Please design the spinning piece that breaks liquid into drops on our crop sprayer. It runs on a small sealed motor, up to 15,000 rpm, and gets anything from a trickle to 8 L/min of pesticide or fertiliser.

Heights are from the part's underside, which an M4 nut on the shaft's end clamps upward. The shaft is 5 mm with two flats 4.2 mm apart, up to a 7.1 mm shoulder at 6 mm. Above sits the motor's fixed shroud: a flat face at 7 mm, with a lip between 76 and 80 mm diameter that comes down to 5 mm. Liquid arrives through that face, 11 mm from the axis. Below there is free air.

The motor gives 0.06 N m continuously. Users will swap this part when it wears, so it must come off with one spanner. 60,000 a year.

Drops form at the edge, so the edge should be fast and finely divided. A 78 mm disc at 15,000 rpm has a rim speed of 61 m/s, and 48 small teeth, 1.5 mm deep, give the liquid separate points to leave from.

Liquid lands between the hub and the start of 24 ribs at 14 mm radius. The ribs drag it round, so it nears the rim at disc speed and slips little. They stand 2.4 mm high on a 1.8 mm plate, 2.8 mm below the shroud's face, and end at 36 mm radius, inside its lip.

The motor is too weak for this at full flow. Bringing 8 L/min of water, 0.133 kg/s, to rim speed takes 0.133 x 61 x 0.039 = 0.32 N m, and it gives 0.06. So it holds 15,000 rpm only up to about 1.5 L/min; at 8 L/min the disc slows to about 2,800 rpm and 11 m/s, and the drops grow roughly fivefold. No other disc cures that. The motor's 0.06 N m at 15,000 rpm is 94 W, which throws 0.133 kg/s at √(94 / 0.133) = 27 m/s at most. The disc for that would be 34 mm across, with only 3 mm left for the ribs, and would fling its drops from 21 mm inside the shroud's lip, which would catch some of them.

So the lead engineer has to choose before the mould is made. Either the motor gives at least 0.35 N m at 15,000 rpm, about 550 W, and its 52 V supply, now fused at 3 A, is laid out for about 12 A; or the sprayer makes its finest drops only up to about 1.5 L/min, and coarser ones above. I advise the stronger motor, since you ask for the whole range. The bore fits the present shaft, and would have to follow a thicker one.

The hub is 6 mm tall, clamped between shoulder and nut. Its flats carry the torque, so the nut only holds it on.

I mould it in acetal, which is tough and light and takes up little water. Spinning stress is at most about 1,410 x 61² = 5 MPa. All ribs stand on one side, so it draws straight from a two-part mould, with the sprue beside the hub.

CAD program (build123d, mm):

```python
"""Spray disc."""

import math
from build123d import *

CUT = Mode.SUBTRACT
UP = (0, 0, 1)
DISC_D = 78
DISC_RIBS = 24


def tan(degrees):
    return math.tan(math.radians(degrees))


def level(z):
    return Plane.XY.offset(z)


def turned(point, degrees):
    return tuple(Vector(*point[:2]).rotate(Axis.Z, degrees))[:2] + tuple(point[2:])


def rounded_path(corners, radii, closed):
    """Lines and tangent arcs through the corners."""
    stops = []
    for k, (p, r) in enumerate(zip(corners, radii)):
        if not r:
            stops.append((p, None, p))
            continue
        a, b = (corners[k - 1] - p).normalized(), (corners[(k + 1) % len(corners)] - p).normalized()
        half = math.radians(a.get_angle(b)) / 2
        stops.append((p + a * (r / math.tan(half)), p + (a + b).normalized() * (r / math.sin(half) - r), p + b * (r / math.tan(half))))
    edges = []
    for k, (start, middle, end) in enumerate(stops):
        if middle is not None:
            edges.append(Edge.make_three_point_arc(start, middle, end))
        following = stops[(k + 1) % len(stops)][0]
        if (closed or k < len(stops) - 1) and (following - end).length > 1e-5:
            edges.append(Edge.make_line(end, following))
    return Wire(edges)


def sketch(points, plane=Plane.XY):
    """A face through corners (x, y) or (x, y, radius)."""
    if sum(a[0] * b[1] - a[1] * b[0] for a, b in zip(points, [*points[1:], points[0]])) < 0:
        points = points[::-1]
    return Face(rounded_path([plane.from_local_coords(p[:2]) for p in points], [p[2] if len(p) > 2 else 0 for p in points], True))


def panel(x0, x1, y0, y1, r=0, plane=Plane.XY):
    return sketch([(x0, y0, r), (x1, y0, r), (x1, y1, r), (x0, y1, r)], plane)


def rods(starts, along, length, d, taper=0.0, mode=Mode.ADD):
    """Round bosses or bores that narrow by the taper."""
    planes = [Plane(start, z_dir=along) for start in starts]
    add([Solid.make_cone(d / 2, d / 2 - length * tan(taper), length, p) if taper else Solid.make_cylinder(d / 2, length, p) for p in planes], mode=mode)


def rod(start, along, length, d, taper=0.0, mode=Mode.ADD):
    rods([start], along, length, d, taper, mode)


def spokes(count, r0, r1, width, z, high, taper, start=0.0, mode=Mode.ADD):
    """Radial ribs about the z axis."""
    extrude([panel(r0, r1, -width / 2, width / 2, 0, level(z).rotated((0, 0, start + 360 / count * k))) for k in range(count)], high, taper=taper, mode=mode)


r = DISC_D / 2
with BuildPart() as disc:
    extrude(sketch([turned((r - 1.5 * (k % 2), 0), 360 / (4 * DISC_RIBS) * k) for k in range(4 * DISC_RIBS)]), 1.8)
    rod((0, 0, 1.8), UP, 4.2, 9.5, 2)
    spokes(DISC_RIBS, 14, r - 3, 1, 1.8, 2.4, 0)
    with BuildSketch():
        Circle(2.55)
        Rectangle(6, 4.3, mode=Mode.INTERSECT)  # the shaft's flats
    extrude(amount=6, mode=CUT)

result = disc.part
```
